- Forms the jets of a shower head and seals its water chamber. Scale must come off the tips with a thumb. Datum: the inner side of the head's face.
- Face: 2.3 mm thick, with sixteen 4 mm holes, four by four at 9 mm pitch.
- Pocket behind it: 44 mm across. The cover's flat land, from 41 mm in diameter outwards, stops 1.7 mm behind the datum. Inside 41 mm the cover lies 1 mm further back.
- Water enters through a 6 mm hole in the cover's centre and must reach every jet.
- Flow: 6.1 L/min in all, leaving at 6 to 10 m/s; about 0.4 bar behind the jets.
- A thumb's push must not drive the tips back into the face.
- 5 to 70 °C, hard water.
- Needed: 20,000 a year.

Scale cracks off a surface that bends, so jets and seal are one piece of neoprene, compression moulded over sixteen tapered pins.

Each jet ends in a 1 mm bore: 6.1 L/min through sixteen of them leaves at 8.1 m/s. The bore narrows from 2.2 mm, which also lets the pins draw out. The nozzles taper from 3.9 to 3.4 mm, fit the 4 mm holes and stand 1.6 mm proud, enough for a thumb to bend.

The sheet is 1.2 mm thick and 43.8 mm across. Round its edge a rim brings the thickness to 2.1 mm, which the cover squeezes to 1.7 mm, or 19%. The rim's crest is 0.6 mm wide and lies just outside the corner holes, so the face backs it all round.

Eight studs, 3 mm at the root and 1.5 mm long, stand between the nozzles and rest on the cover, against the thumb's push. The ninth place, in the centre, is left clear for the inflow.

The model, in CadQuery:

```python
"""Nozzle mat."""

import math

import cadquery as cq

HEAD_T = 10
JETS = 4
JET_PITCH = 9
FACE_T = 2.3
COVER_T = 6
NOZZLE_D, TIP_D, TIP_R, PROUD, JET_D = 3.9, 3.4, 0.6, 1.6, 1
MAT_D, MAT_T, JET_ENTRY = 43.8, 1.2, 2.2  # sheet and mouth of each tapered bore
RIM_W, RIM_TAPER, RIM_SQUEEZE = 1, 0.2, 0.4  # low sealing rim, greased, with its crest outside the corner holes
STUD_D, STUD_DRAFT = 3, 5  # studs that stand on the cover
RIM_GAP = HEAD_T - FACE_T - COVER_T  # from the shell's floor to the cover's land
DISH_H = 1


def jet_grid(solid):
    """A copy of the solid at every jet."""
    return (
        cq.Workplane("XY")
        .rarray(JET_PITCH, JET_PITCH, JETS, JETS)
        .eachpoint(lambda loc: solid.moved(loc), useLocalCoordinates=True)
    )


tip, crest = FACE_T + PROUD, -RIM_GAP - RIM_SQUEEZE
nozzle = (
    cq.Workplane(obj=cq.Solid.makeCone(NOZZLE_D / 2, TIP_D / 2, tip))
    .edges(">Z")
    .fillet(TIP_R)
)

r = MAT_D / 2
mat = (
    cq.Workplane("XZ")
    .polyline([
        (0, 0),
        (0, -MAT_T),
        (r - RIM_W, -MAT_T),
        (r - RIM_W + RIM_TAPER, crest),
        (r - RIM_TAPER, crest),
        (r, 0),
    ])
    .close()
    .revolve(360, (0, 0, 0), (0, 1, 0))
    .union(jet_grid(nozzle.val()))
)

# Studs between the nozzles; the middle is left clear for the inflow
stud_h = RIM_GAP + DISH_H - MAT_T
stud = cq.Solid.makeCone(
    STUD_D / 2,
    STUD_D / 2 - stud_h * math.tan(math.radians(STUD_DRAFT)),
    stud_h,
    cq.Vector(0, 0, -MAT_T),
    cq.Vector(0, 0, -1),
)
studs = (
    cq.Workplane("XY")
    .pushPoints([
        (i * JET_PITCH, j * JET_PITCH)
        for i in (-1, 0, 1)
        for j in (-1, 0, 1)
        if (i, j) != (0, 0)
    ])
    .eachpoint(lambda loc: stud.moved(loc), useLocalCoordinates=True)
)
mat = mat.union(studs)

bore = cq.Solid.makeCone(JET_ENTRY / 2, JET_D / 2, MAT_T + tip, cq.Vector(0, 0, -MAT_T))
mat = mat.cut(jet_grid(bore))

result = mat
```
